Under a robot's turntable a loop of cables rolls round the slewing stop, and the two must never touch, so a guard is needed that turns with the turntable. Three cast lugs, 120° apart, offer it faces at 271.7 mm radius, each with two M6 threads 13 and 33 mm below the turntable's underside; the stop's fixed lugs reach out to 266 mm radius beside the guard and to 270 mm at their feet, its buffers reach down to 107 mm below the underside, the base's floor lies 274 mm below it at 272 mm radius, and the cables come in to 280 mm radius. The cables only brush against it. To renew a buffer, a fitter must be able to clear the guard out of the way without lifting the turntable; the yearly need is 300.

Only 14 mm of radius lie between stop and cables, so the guard is a thin closed ring of 2 mm sheet, 272 mm in inner radius. It clears the stop's lugs by 6 mm, and its outside at 274 mm leaves room for flat screw heads.

It begins 2 mm under the turntable and is 132 mm high, which takes its lower edge 27 mm below the buffers. This keeps the rolling loop off the buffers.

Six 6.6 mm holes take the M6 screws. With these out, the ring drops 140 mm as one piece, down to the base's floor, and bares the buffers: its upper edge then lies 35 mm below them. At the feet of the stop's lugs it still has 2 mm of room.

DC01 sheet is cut flat with its holes, as a strip about 1,715 mm long, then rolled and welded at the seam. The smooth ring has no ends on which a cable could catch. Zinc plating protects it, since it is out of sight.

CAD program (FreeCAD, mm):

```python
"""Loop guard, about the turntable's axis; z = 0 lies 304 below the turntable's underside."""

import math
import FreeCAD as App
import Part
from FreeCAD import Vector

CLEARANCE = {6: 6.6}  # ISO 273
GUARD = dict(r=272, thick=2, low=170, top=302, lugs=(90, 210, 330), screws=(271, 291), seam=0.1)

inner = GUARD["r"]
outer = GUARD["r"] + GUARD["thick"]

section = Part.Face(Part.makePolygon([
    Vector(inner, 0, GUARD["low"]),
    Vector(outer, 0, GUARD["low"]),
    Vector(outer, 0, GUARD["top"]),
    Vector(inner, 0, GUARD["top"]),
    Vector(inner, 0, GUARD["low"]),
]))
guard = section.revolve(Vector(0, 0, 0), Vector(0, 0, 1), 360 - GUARD["seam"])

holes = []
for angle in GUARD["lugs"]:
    outward = Vector(math.cos(math.radians(angle)), math.sin(math.radians(angle)), 0)
    for z in GUARD["screws"]:
        start = outward * (inner - 1) + Vector(0, 0, z)
        holes.append(Part.makeCylinder(CLEARANCE[6] / 2, GUARD["thick"] + 2, start, outward))

result = guard.cut(holes)
Part.show(result)
```
